Two of these stop a robot's battery from sliding forwards.

- Datum: the top of a 6.35 mm steel deck, at the battery's front face.
- Battery: 5 kg, 180 mm wide and 145 mm high. Its underside is 12 mm above the deck. It slides in from behind until it meets both stops.
- Load: a foam pad pushes the battery forwards with up to 60 N. If the robot hits a wall at 0.6 m/s and stops in 10 mm, the battery adds 90 N. Each stop takes half, 75 N.
- Room: 50 mm ahead of the battery, 150 mm up.
- The battery's plastic case must not be cut.
- Indoors, dry.
- 100 a year.

A folded angle does this job: a flat face for the battery and a foot on the deck. It is cut by laser from 1.9 mm mild steel, folded once and zinc plated.

The face is 30 mm wide and 40 mm high, so it covers the lowest 28 mm of the battery. The foot points away from the battery and leaves its path free. Square edges and burrs left by the laser could cut the battery's case, so the top and side edges towards the battery are deburred and rounded to 0.5 mm before plating. The side edges' rounding runs on round the bend and along the underside of the foot.

The worst case is 75 N at the top edge. The weakest section is the foot at its screw hole: 75 x 39 / 15.3 = 191 MPa, below the steel's 235 MPa yield.

One 4.5 mm hole, 12 mm from the face, takes an M4 screw into the deck. The foot runs on to 19 mm. Its toe bears on the deck when the battery pushes, so the screw sees 75 x 40 / 7 = 430 N. A second screw isn't needed against turning, as the battery's flat front squares the stop.

CAD program (CadQuery, mm):

```python
"""Battery stop."""

import cadquery as cq

STOP_T = 1.9
STOP_W = 30
STOP_FOOT = 19
STOP_H = 40
STOP_HOLE = 12
STOP_R = 2
STOP_EDGE_R = 0.5  # deburred and rounded before plating, to spare the battery's case
CLEAR = {3: 3.4, 4: 4.5, 5: 5.5, 6: 6.6}  # clearance holes

bend = STOP_R + STOP_T
stop = (
    cq.Workplane("YZ")
    .moveTo(0, STOP_H)
    .lineTo(0, bend)
    .tangentArcPoint((bend, 0), relative=False)
    .lineTo(STOP_FOOT, 0)
    .lineTo(STOP_FOOT, STOP_T)
    .lineTo(bend, STOP_T)
    .tangentArcPoint((STOP_T, bend), relative=False)
    .lineTo(STOP_T, STOP_H)
    .close()
    .extrude(STOP_W / 2, both=True)
)
stop = stop.faces("<Y").edges("not <Z").fillet(STOP_EDGE_R)  # all but the line where the bend begins
stop = (
    stop.copyWorkplane(cq.Workplane("XY", origin=(0, 0, STOP_T)))
    .pushPoints([(0, STOP_HOLE)])
    .hole(CLEAR[4])
)

result = stop
```
